On every outward stroke a slide's table ends its travel against a fixed bolt. This part sits on the table's side and takes that blow, up to 1.2 kN, pushing it rearward.

Measure outward from the seat on the table and upward from the table's lower edge. The bolt's axis is 14 out and 4.5 up, and its soft tip is 8.5 in diameter. The seat is a pocket 25.3 long and 1 deep, with a shoulder at its rear end. The table has two M6 threads, 6.75 up, at 6.5 and 18.5 ahead of the shoulder. There is 25 of free room outward, and nothing may hang below the table's edge. Screw heads may not stand out, since hoses run past.

Quantity: 4,000 a year. The unit is used indoors, with oil mist.

The block is 25 mm long, 20 mm deep and 13.5 mm high. Its side profile is constant, so it is sawn from an extrusion of 6061-T6, faced, counterbored and anodised. The profile also has a fine groove near its rear edge.

The blow goes through the block's rear face into the pocket's shoulder, not through the screws in shear. It still tries to tip the block: 1.2 kN × 14 mm = 16.8 N m. If the front screw holds this alone, 18.5 mm from the shoulder, it sees 0.9 kN, which is easy for M6.

The screw heads have to be sunk next to the struck face. Low heads allow counterbores only 5 mm deep, whose floors lie 15 mm out, 1 mm beyond the bolt's axis. The wall behind the middle of the tip is therefore at least 3.2 mm thick, up to the screw's clearance hole. Its outer part still meets a wall of 1.25 mm, which is the spot to watch in testing.

The part in FreeCAD (millimetres):

```python
"""Stop block. Low screw heads end the counterbores short of the adjuster's axis, so that solid metal backs the middle of the blow."""

import FreeCAD as App
import Part
from FreeCAD import Vector

LEAD_IN = 0.3
CLEARANCE = {3: 3.4, 5: 5.5, 6: 6.6}
CORNER_R = 0.4
BLOCK_L = 25
BLOCK_W = 20
BLOCK_H = 13.5
BLOCK_SCREW_PITCH = 12
BLOCK_HEAD_DEPTH = 5
BLOCK_GROOVE_AT, BLOCK_GROOVE = 2, 0.5
SIDE_SCREW, SIDE_HEAD_D = 6, 10.5
SIDES = (-1, 1)
BLOCK_SCREW_XS = [(BLOCK_L + s * BLOCK_SCREW_PITCH) / 2 for s in SIDES]
FAR = Vector(0, 1, 0)


def counterbored(screw, length, head_d, head_depth, facing, mouth, lead=LEAD_IN):
    """The pieces to cut for one counterbored hole, its mouth on a face that looks toward facing."""
    inward = facing * -1
    return [
        Part.makeCone(head_d / 2 + lead, head_d / 2, lead, mouth, inward),
        Part.makeCylinder(head_d / 2, head_depth - lead, mouth + inward * lead, inward),
        Part.makeCylinder(CLEARANCE[screw] / 2, length, mouth, inward),
    ]


def block_body():
    """The stop block without its holes; a fine groove marks its rear edge."""
    at = BLOCK_L - BLOCK_GROOVE_AT
    body = Part.makeBox(BLOCK_L, BLOCK_W, BLOCK_H)
    body = body.makeFillet(CORNER_R, [e for e in body.Edges if abs(e.Length - BLOCK_W) < 1e-6])
    groove = Part.Face(Part.makePolygon([
        Vector(at + BLOCK_GROOVE, 0, BLOCK_H),
        Vector(at, 0, BLOCK_H + BLOCK_GROOVE),
        Vector(at - BLOCK_GROOVE, 0, BLOCK_H),
        Vector(at, 0, BLOCK_H - BLOCK_GROOVE),
        Vector(at + BLOCK_GROOVE, 0, BLOCK_H),
    ]))
    return body.cut(groove.extrude(FAR * BLOCK_W))


block = block_body()
for x in BLOCK_SCREW_XS:
    mouth = Vector(x, BLOCK_W, BLOCK_H / 2)
    for cutter in counterbored(SIDE_SCREW, BLOCK_W, SIDE_HEAD_D, BLOCK_HEAD_DEPTH, FAR, mouth):
        block = block.cut(cutter)

result = block.removeSplitter()
Part.show(result)
```
